- Folding handle that turns the plug of a lock through a flat hand tool. It is raised for work and folded flat for the pocket.
- Datum: hinge axis; x runs rearwards when folded.
- Hinge block: 19 mm wide and 4 mm thick. The axis is at mid-thickness, 1.8 mm ahead of the block's rear face and 4.5 mm behind its front face.
- Hinge pins: two, 2 mm thick and 4 mm long, one in each end of the block, in holes 3 mm deep. They turn with the handle.
- Under the folded handle: a sliding strip, its top 1.1 mm above the axis.
- Room when folded: 80 mm rearwards, 30 mm wide.
- Motion: opens to at least 90°, with a firm stop soon after, and stays at any angle when let go.
- Load: 5 N sideways, 60 mm from the axis.
- Used wet; 2,000 a year.

The handle has to hold its own angle, so I make it its own spring. The fork is cut 18.4 mm wide for the 19 mm block. A 3 mm slit, ending in a 10 mm hole, splits the bar into two legs that pinch the block. I estimate 13 N of pinch, still to be tested; the bar's weight needs only 3.4 N mm of friction (0.10 N × 34 mm).

That calls for springy stainless: full-hard 301, 1.5 mm thick, laser-cut. It reaches 65.8 mm from the axis, so the 5 N load falls on the solid end.

The flat has to pass over the strip, 1.6 mm above the axis, while the ears must lie on the pins. So each ear curves down by 20°, at a radius of four thicknesses, which hard sheet can take. Both are bent in one stroke, and the pins are welded beneath them.

A 0.7 mm heel inside each ear lands on the block's face at about 100° and stops the handle.

CAD program (CadQuery, mm):

```python
"""Tension bar."""

from math import cos, radians, sin
import cadquery as cq

BLOCK_W = 19
PIN_D = 2
BAR_T, BAR_W, BAR_L, BAR_R = 1.5, 16.5, 65.8, 2.5
FORK_W, FORK_ROOT, FORK_END, FORK_SLOPE, FORK_R = 23, 5.9, 10.5, 1.8, 1  # as cut: the block spreads the fork
SLIT_W, EYE_D, EYE_X = 3, 10, 46.8
PINCH = 0.3  # the fork is a spring: each ear is drawn this far into the block, which it grips with 13 N
EAR_ANGLE, EAR_R, EAR_L, EAR_OVER, EAR_TIP_R = 20, 4 * BAR_T, 0.9, 0.7, 1  # each ear curves down over its pin
HEEL = 0.7  # a step inside each ear, which lands on the block when the bar is raised
FORK_GAP = BLOCK_W - 2 * PINCH
EAR_RUN = EAR_L * cos(radians(EAR_ANGLE)) + (EAR_R - PIN_D / 2) * sin(radians(EAR_ANGLE))
BAR_UNDER = EAR_L * sin(radians(EAR_ANGLE)) + EAR_R - (EAR_R - PIN_D / 2) * cos(radians(EAR_ANGLE))


def symmetric(half):
    """The corners (x, y) of an outline from those of its +y half, in order along x."""
    return [(x, -y) for x, y in half] + half[::-1]


def bar_flat():
    """The flat of the bar, behind the bends of its ears."""
    heel = FORK_GAP / 2 - HEEL
    plane = cq.Workplane("XY", origin=(0, 0, BAR_UNDER))
    slit = (
        plane.polyline(symmetric([(0, heel), (FORK_ROOT, heel), (FORK_ROOT, SLIT_W / 2), (EYE_X, SLIT_W / 2)]))
        .close()
        .extrude(BAR_T)
        .edges("|Z except (<X or >X)")
        .fillet(FORK_R)
    )
    eye = plane.center(EYE_X, 0).circle(EYE_D / 2).extrude(BAR_T)
    return (
        plane.polyline(symmetric([(EAR_RUN, FORK_W / 2), (FORK_END, FORK_W / 2), (FORK_END + FORK_SLOPE, BAR_W / 2), (BAR_L, BAR_W / 2)]))
        .close()
        .extrude(BAR_T)
        .edges("|Z except <X")
        .fillet(BAR_R)
        .cut(slit)
        .cut(eye)
    )


def bend(radius, angle):
    """A point on the bend of an ear, in the frame of its straight end."""
    a = radians(angle)
    return EAR_L + radius * sin(a), PIN_D / 2 - EAR_R + radius * cos(a)


def bent_ear():
    """The +y ear: its straight end, which lies on its pin at x = 0, and its bend."""
    a = radians(EAR_ANGLE)
    side = cq.Plane(origin=(0, FORK_W / 2, 0), xDir=(cos(a), 0, sin(a)), normal=(0, -1, 0))
    return (
        cq.Workplane(side)
        .moveTo(-EAR_OVER, PIN_D / 2)
        .lineTo(EAR_L, PIN_D / 2)
        .threePointArc(bend(EAR_R, EAR_ANGLE / 2), bend(EAR_R, EAR_ANGLE))
        .lineTo(*bend(EAR_R + BAR_T, EAR_ANGLE))
        .threePointArc(bend(EAR_R + BAR_T, EAR_ANGLE / 2), bend(EAR_R + BAR_T, 0))
        .lineTo(-EAR_OVER, PIN_D / 2 + BAR_T)
        .close()
        .extrude((FORK_W - FORK_GAP) / 2)
        .faces(">Y")
        .edges("<X")
        .fillet(EAR_TIP_R)
    )


ear = bent_ear()
result = bar_flat().union(ear).union(ear.mirror("XZ"))
```
